This is the middle body of a 200 V servo motor. It holds the wound stator and leads 32 W of copper loss forward. Datum: the front joint, z rearward, y up; the rear joint is at z 40.

- Core: Ø56, bore Ø32.8, z 6.5 to 28.5. End turns start at z 0.55; a wiring board Ø55 ends at z 36.1.
- Front bracket: recess Ø55, 2.7 deep, with an O-ring gland, round a boss Ø45 that ends at z 0, as does the Ø35 bearing inside it.
- Rear bracket: spigot Ø51.97 × 2.5, 1 mm O-ring cord; its bearing boss, Ø32.4 at the root, enters the bore as far as z 35.15.
- M3 tie screws: (−27, 17), (17, 27), (27, −17), (−17, −27).
- M3 cover screws, in the rear bracket: (−27, −17), (17, −27), (27, 17), (−17, 27). Their tips end at z 40.2, so a long one needs room in this part.
- Power socket: face at y 33.7, centre x −6.2, z 30.7; four M2 inserts on 20.6 × 12.2.
- Earth post at (0, 20): must rise 0.2 on its strap.
- M5 heads Ø8.5 pass at (±24.75, ±24.75). Except at the socket, the room is a 60 mm square.

IP65; 60,000 a year.

Resin moulded round the stator fills the air round the coils and seals the socket in the same shot. I take alumina-filled BMC, injection-moulded, because the heat has to cross it. The front face lies flat on the bracket's boss, with only 1.1 to 2.3 mm of resin up to the end turns. A relief Ø36, 0.7 deep, keeps it off the bearing.

The outside is 60 mm square with R4 grooves for the bolt heads. With 0.5° of draft, at least 1.7 mm is left over the core on the flats.

Moulded diameters scatter too much for centring, so both registers are turned true to the bore: a nose Ø54.97 × 2.5 in front, and a recess Ø52 × 2.7 with an O-ring gland behind. The 0.2 mm difference in depth lets the faces meet first.

The screw holes narrow to Ø3.2 where the core pins from both ends meet. A 3 mm channel in the recess's floor leaves the earth strap's end bare, so that it can bend.

The part in FreeCAD (millimetres):

```python
"""Stator shell. Moulded round the wound stator. Its front face lies on the front bracket's boss and rim, 1 mm from the end turns, and leads their heat to the flange."""

import FreeCAD as App
import Part
from FreeCAD import Vector
from math import cos, radians, sin, sqrt, tan

FRAME = 60
FLAT = 40  # width of each side between the corner grooves
GROOVE_R = 4
EDGE_R, SEAM_R = 1.2, 0.3  # the long edges, and those at the seams
SHELL_DRAFT = 0.5
LEAD_IN = 0.4
FRONT_L = 17
SHELL_L = 40
Z_SHELL = FRONT_L
SCREW_FAR, SCREW_NEAR = 27, 17  # the eight M3 screws stand in pinwheel order
TIE_SPOTS = [(-SCREW_FAR, SCREW_NEAR), (SCREW_NEAR, SCREW_FAR), (SCREW_FAR, -SCREW_NEAR), (-SCREW_NEAR, -SCREW_FAR)]
LUG_SPOTS = [(x, -y) for x, y in TIE_SPOTS]
M3_CLEAR = 3.4
TIE_WAIST, TIE_WAIST_Z = 3.2, 15  # where the core pins of the shell's screw holes meet
FRONT_REGISTER_D = 55
REGISTER_D = 52
REGISTER_H = 2.5
REGISTER_PLAY = 0.03  # between turned faces
RECESS_DEPTH = 2.7
GLAND_W = 0.8
GLAND_DEPTH = 1.3
NOSE_BORE, RELIEF_D, RELIEF_DEPTH = 46, 36, 0.7  # the nose's bore clears the front bracket's boss, the relief clears the bearing
TEETH = 12
STACK = 22
Z_STACK = 23.5
CORE_D, BORE_D = 56, 32.8
TOOTH_W, TIP_W, TIP_X, YOKE_X = 4.8, 7, 17.3, 24.8
NOTCH_D = 1.2  # keys the core to the resin; the top one takes the earth pin
LINER_T = 0.2
LINER_LAP = 1.5
DECK_R = 0.7
DECK_T = LINER_LAP + DECK_R
INNER_WALL_H, OUTER_WALL_H, OUTER_WALL_W, OUTER_WALL_R = 4.2, 5.6, 12.6, 27.3
COIL_X0, COIL_X1 = TIP_X + LINER_T, YOKE_X - LINER_T
WINDOW_W = TOOTH_W + 2 * LINER_T
COIL_BUILD = 3.75  # at the yoke; it thins toward the bore with the slot
WRAP_H = 1.2
PIN_D, PIN_L, PIN_DEPTH, PIN_X, PIN_Y = 1, 5.2, 3, 25.9, 3.4
RING_BOARD_D, RING_BOARD_BORE, RING_BOARD_T = 55, 36, 0.8
Z_RING_BOARD = Z_STACK + STACK + OUTER_WALL_H + WRAP_H
TAB_X0, TAB_X1, TAB_TOP = -13, 1.7, 32.3
STRAP_W, STRAP_T, STRAP_EYE = 2.4, 0.5, 2.8
Z_STRAP = Z_RING_BOARD + RING_BOARD_T
CORE_PIN_L = 12
Z_CORE_PIN = Z_STRAP + STRAP_T + 0.4 - CORE_PIN_L
EARTH_SPOT = (0, 20)
EARTH_AF = 4.5
EARTH_L = 5.3
CHANNEL_W, STRAP_ROOT = 3, 25.5  # the resin leaves the strap bare from the post out to this height
PAD_X, PAD_Z, PAD_W, PAD_L, PAD_TOP = -6.2, 47.7, 27.6, 18.6, 33.7
INSERT_PITCH = (20.6, 12.2)
INSERT_D, INSERT_L = 3, 4
INSERT_MOUTH, INSERT_SINK = 2.5, 0.4
INSERT_SPOTS = [(PAD_X + i * INSERT_PITCH[0] / 2, PAD_Z + k * INSERT_PITCH[1] / 2) for i in (-1, 1) for k in (-1, 1)]
POWER_BASE_W, POWER_BASE_H = 13, 3.9
CONTACT_PITCH, TAIL_DROP, TAIL_L = 3.2, 2.9, 1.9
CONTACT_XS = [(1.5 - k) * CONTACT_PITCH for k in range(4)]  # earth, U, V, W
ORIGIN, X_AXIS, Y_AXIS, Z_AXIS = Vector(0, 0, 0), Vector(1, 0, 0), Vector(0, 1, 0), Vector(0, 0, 1)


def lean(height, draft):
    """How far a wall with this draft moves over this height."""
    return height * tan(radians(draft))


def turned(*points):
    """The round body with this (radius, z) outline."""
    outline = [Vector(r, 0, z) for r, z in points]
    return Part.Face(Part.makePolygon(outline + outline[:1])).revolve(ORIGIN, Z_AXIS, 360)


def block(width, depth, height, x, y, z):
    """A box that stands centred on the point."""
    return Part.makeBox(width, depth, height, Vector(x - width / 2, y - depth / 2, z))


def rounded(corners):
    """The closed wire round these corners, each a point and its radius."""
    points = [point for point, _ in corners]
    count = len(points)
    arcs = []
    for i, (point, radius) in enumerate(corners):
        back = (points[i - 1] - point).normalize()
        ahead = (points[(i + 1) % count] - point).normalize()
        half = back.getAngle(ahead) / 2
        reach = radius / tan(half)
        middle = point + (back + ahead).normalize() * (radius / sin(half) - radius)
        arcs.append((point + back * reach, middle, point + ahead * reach))
    edges = []
    for i, arc in enumerate(arcs):
        edges.append(Part.Arc(*arc).toShape())
        edges.append(Part.LineSegment(arc[2], arcs[(i + 1) % count][0]).toShape())
    return Part.Wire(edges)


def frame_outline(z, inset=0):
    """The square frame with a round-bottomed groove at each corner."""
    a, b = FRAME / 2 - inset, FLAT / 2 - inset
    edge, groove = EDGE_R - inset, GROOVE_R + inset
    corners = [
        (a, -b, edge), (a, b, edge), (b, b, groove),
        (b, a, edge), (-b, a, edge), (-b, b, groove),
        (-a, b, edge), (-a, -b, edge), (-b, -b, groove),
        (-b, -a, edge), (b, -a, edge), (b, -b, groove)]
    return rounded([(Vector(x, y, z), r) for x, y, r in corners])


def pad_outline(z, inset=0):
    x, y = PAD_W / 2 - inset, 3 - inset
    return Part.makePolygon([
        Vector(PAD_X + i * x, FRAME / 2 + 1 + k * y, z)
        for i, k in ((-1, -1), (1, -1), (1, 1), (-1, 1), (-1, -1))])


def potted_parts():
    """The room that the wound stator, its board, the earth strap and post, the socket's base and the inserts take in the shell."""
    start, board = Z_STACK - Z_SHELL, Z_RING_BOARD - Z_SHELL

    tooth_end = [
        outer_wall_outline(COIL_X1).extrude(Vector(0, 0, OUTER_WALL_H)),
        Part.makeBox(3, TIP_W, INNER_WALL_H, Vector(COIL_X0 - 3, -TIP_W / 2, 0))]
    tooth_parts = [s.rotated(ORIGIN, X_AXIS, 180) for s in tooth_end]
    tooth_parts += [s.translated(Vector(0, 0, STACK)) for s in tooth_end]
    for y in (-PIN_Y, PIN_Y):
        tooth_parts.append(block(3.2, 2, OUTER_WALL_H + WRAP_H - 4, PIN_X - 0.6, y, STACK + 4))
        tooth_parts.append(Part.makeCylinder(PIN_D / 2, PIN_L - PIN_DEPTH, Vector(PIN_X, y, STACK + OUTER_WALL_H)))
    tooth = coil_body().multiFuse(tooth_parts).removeSplitter()
    tooth.translate(Vector(0, 0, start))

    notch = Part.makeCylinder(NOTCH_D / 2, STACK, Vector(CORE_D / 2, 0, start))
    core = Part.makeCylinder(CORE_D / 2, STACK, Vector(0, 0, start))
    core = core.cut([notch.rotated(ORIGIN, Z_AXIS, i * 360 / TEETH) for i in range(TEETH)])

    # the film of resin in the slots is left out
    parts = [Part.makeCylinder(YOKE_X / cos(radians(180 / TEETH)), STACK + 2 * DECK_T, Vector(0, 0, start - DECK_T))]
    parts += [tooth.rotated(ORIGIN, Z_AXIS, i * 360 / TEETH) for i in range(TEETH)]
    parts.append(ring_board().translated(Vector(0, 0, board)))
    parts.append(earth_strap().translated(Vector(0, 0, Z_STRAP - Z_SHELL)))

    corner_r = EARTH_AF / 2 / cos(radians(30))
    hexagon = Part.makePolygon([
        Vector(EARTH_SPOT[0] + corner_r * cos(radians(60 * (i % 6))),
               EARTH_SPOT[1] + corner_r * sin(radians(60 * (i % 6))),
               Z_STRAP + STRAP_T - Z_SHELL) for i in range(7)])
    parts.append(Part.Face(hexagon).extrude(Vector(0, 0, EARTH_L)))

    parts.append(Part.makeCylinder(NOTCH_D / 2, CORE_PIN_L, Vector(0, CORE_D / 2, Z_CORE_PIN - Z_SHELL)))
    parts.append(block(NOTCH_D, 1.2, OUTER_WALL_H, 0, CORE_D / 2 - 0.6, start + STACK))
    base_l = 2 * (Z_RING_BOARD - PAD_Z)
    parts.append(block(POWER_BASE_W, POWER_BASE_H, base_l, PAD_X, PAD_TOP - POWER_BASE_H / 2, PAD_Z - Z_SHELL - base_l / 2))
    parts += [Part.makeCylinder(PIN_D / 2, TAIL_L, Vector(x, y, board)) for x, y in TAIL_SPOTS]
    parts += [
        Part.makeCylinder(INSERT_D / 2, INSERT_L, Vector(x, PAD_TOP - INSERT_SINK - INSERT_L, z - Z_SHELL), Y_AXIS)
        for x, z in INSERT_SPOTS]
    return core.multiFuse(parts).removeSplitter()


def insert_mouths():
    """The openings in the pad over its sunk inserts."""
    return [
        Part.makeCylinder(INSERT_MOUTH / 2, INSERT_SINK, Vector(x, PAD_TOP - INSERT_SINK, z - Z_SHELL), Y_AXIS)
        for x, z in INSERT_SPOTS]


def strap_channel():
    """The opening in the floor of the shell's recess over the earth strap's free end."""
    return Part.makeBox(
        CHANNEL_W, STRAP_ROOT - EARTH_SPOT[1], RECESS_DEPTH,
        Vector(EARTH_SPOT[0] - CHANNEL_W / 2, EARTH_SPOT[1], Z_STRAP + STRAP_T - Z_SHELL))


def shell_body():
    """The shell without its potted parts."""
    nose, recess, bore = (FRONT_REGISTER_D - REGISTER_PLAY) / 2, REGISTER_D / 2, BORE_D / 2
    floor, stack_end = SHELL_L - RECESS_DEPTH, Z_STACK + STACK - Z_SHELL

    frame = Part.makeLoft([frame_outline(0, lean(SHELL_L, SHELL_DRAFT)), frame_outline(SHELL_L)], True, True)
    pad = Part.makeLoft([pad_outline(SHELL_L - PAD_L, lean(PAD_L, SHELL_DRAFT)), pad_outline(SHELL_L)], True, True)
    pad = pad.cut(block(FRAME, 10, 3 * SHELL_L, 0, PAD_TOP + 5, -SHELL_L))
    shell = frame.fuse(pad).removeSplitter()
    seams = [
        e for e in shell.Edges
        if all(abs(v.Z) < 1e-4 for v in e.Vertexes)
        or all(abs(v.Z - SHELL_L) < 1e-4 for v in e.Vertexes)
        or all(abs(v.Y - PAD_TOP) < 1e-4 for v in e.Vertexes)]
    shell = shell.makeFillet(SEAM_R, seams)
    shell = shell.cut(insert_mouths())

    # register in front, bore, recess and O-ring gland behind
    shell = shell.fuse(turned(
        (NOSE_BORE / 2, 0), (NOSE_BORE / 2 + 0.2, -REGISTER_H), (nose - LEAD_IN, -REGISTER_H), (nose, LEAD_IN - REGISTER_H), (nose, 0))).removeSplitter()
    shell = shell.cut(turned(
        (0, 0), (RELIEF_D / 2 + 0.2, 0), (RELIEF_D / 2, RELIEF_DEPTH), (bore + LEAD_IN, RELIEF_DEPTH), (bore, RELIEF_DEPTH + LEAD_IN), (bore, stack_end + DECK_T),
        (bore + lean(floor - stack_end - DECK_T, SHELL_DRAFT), floor), (recess, floor), (recess, SHELL_L - GLAND_DEPTH),
        (recess + GLAND_W, SHELL_L - GLAND_DEPTH), (recess + GLAND_W, SHELL_L - 0.3), (recess + GLAND_W + 0.3, SHELL_L), (0, SHELL_L)))
    shell = shell.cut(strap_channel())

    holes = []
    for x, y in TIE_SPOTS:
        holes.append(Part.makeCone(
            TIE_WAIST / 2 + lean(TIE_WAIST_Z, SHELL_DRAFT), TIE_WAIST / 2, TIE_WAIST_Z, Vector(x, y, 0)))
        holes.append(Part.makeCone(
            TIE_WAIST / 2, TIE_WAIST / 2 + lean(SHELL_L - TIE_WAIST_Z, SHELL_DRAFT), SHELL_L - TIE_WAIST_Z, Vector(x, y, TIE_WAIST_Z)))
    # room for the tips of the cover screws
    holes += [Part.makeCylinder(M3_CLEAR / 2, 2, Vector(x, y, SHELL_L - 2)) for x, y in LUG_SPOTS]
    return shell.cut(holes)


def outer_wall_outline(start):
    y = OUTER_WALL_W / 2
    x = sqrt(OUTER_WALL_R ** 2 - y ** 2)
    sides = Part.makePolygon([Vector(x, y, 0), Vector(start, y, 0), Vector(start, -y, 0), Vector(x, -y, 0)])
    arc = Part.Arc(Vector(x, -y, 0), Vector(OUTER_WALL_R, 0, 0), Vector(x, y, 0)).toShape()
    return Part.Face(Part.Wire(sides.Edges + [arc]))


def coil_body():
    layers = []
    for x in (COIL_X0, COIL_X1):
        inset = lean(COIL_X1 - x, 180 / TEETH)
        y = WINDOW_W / 2 + COIL_BUILD - inset
        z = STACK / 2 + DECK_T + COIL_BUILD - inset
        layers.append(rounded([
            (Vector(x, i * y, STACK / 2 + k * z), DECK_R + COIL_BUILD - inset)
            for i, k in ((-1, -1), (1, -1), (1, 1), (-1, 1))]))
    return Part.makeLoft(layers, True, True)


def ring_board():
    board = Part.makeCylinder(RING_BOARD_D / 2, RING_BOARD_T)
    tab = Part.makeBox(TAB_X1 - TAB_X0, 12, RING_BOARD_T, Vector(TAB_X0, TAB_TOP - 12, 0))
    board = board.fuse(tab).removeSplitter()
    corners = [e for e in board.Edges if upright(e) and e.CenterOfMass.y > 20]
    board = board.makeFillet(1, corners)
    return board.cut(Part.makeCylinder(RING_BOARD_BORE / 2, RING_BOARD_T))


def upright(edge):
    """Whether the edge is straight and parallel to the shaft."""
    if len(edge.Vertexes) != 2:
        return False
    start, end = [v.Point for v in edge.Vertexes]
    return abs(start.x - end.x) < 1e-5 and abs(start.y - end.y) < 1e-5 and abs(start.z - end.z) > 0.1


TAIL_SPOTS = [(PAD_X + x, PAD_TOP - TAIL_DROP) for x in CONTACT_XS]


def slot(start, end, width, height):
    """A bar with round ends about the two points."""
    along = (end - start).normalize() * (width / 2)
    side = Vector(along.y, -along.x, 0)
    outline = Part.Wire([
        Part.LineSegment(start + side, end + side).toShape(),
        Part.Arc(end + side, end + along, end - side).toShape(),
        Part.LineSegment(end - side, start - side).toShape(),
        Part.Arc(start - side, start - along, start + side).toShape()])
    return Part.Face(outline).extrude(Vector(0, 0, height))


def earth_strap():
    spots = [Vector(x, y, 0) for x, y in (EARTH_SPOT, (0, CORE_D / 2), TAIL_SPOTS[0])]
    strap = slot(spots[0], spots[1], STRAP_W, STRAP_T).multiFuse([
        slot(spots[1], spots[2], STRAP_W, STRAP_T),
        Part.makeCylinder(STRAP_EYE / 2, STRAP_T, spots[1]),
        Part.makeCylinder(EARTH_AF / 2 - 0.1, STRAP_T, spots[0])]).removeSplitter()
    # the inner corners, without the seams of the round eyes at their +x side
    corners = [
        e for e in strap.Edges
        if upright(e) and e.CenterOfMass.y < CORE_D / 2 + STRAP_EYE / 2 and e.CenterOfMass.x < STRAP_W / 2 + 0.1]
    return strap.makeFillet(STRAP_T, corners)


shell = shell_body().cut(potted_parts()).removeSplitter()

result = shell
Part.show(result)
```
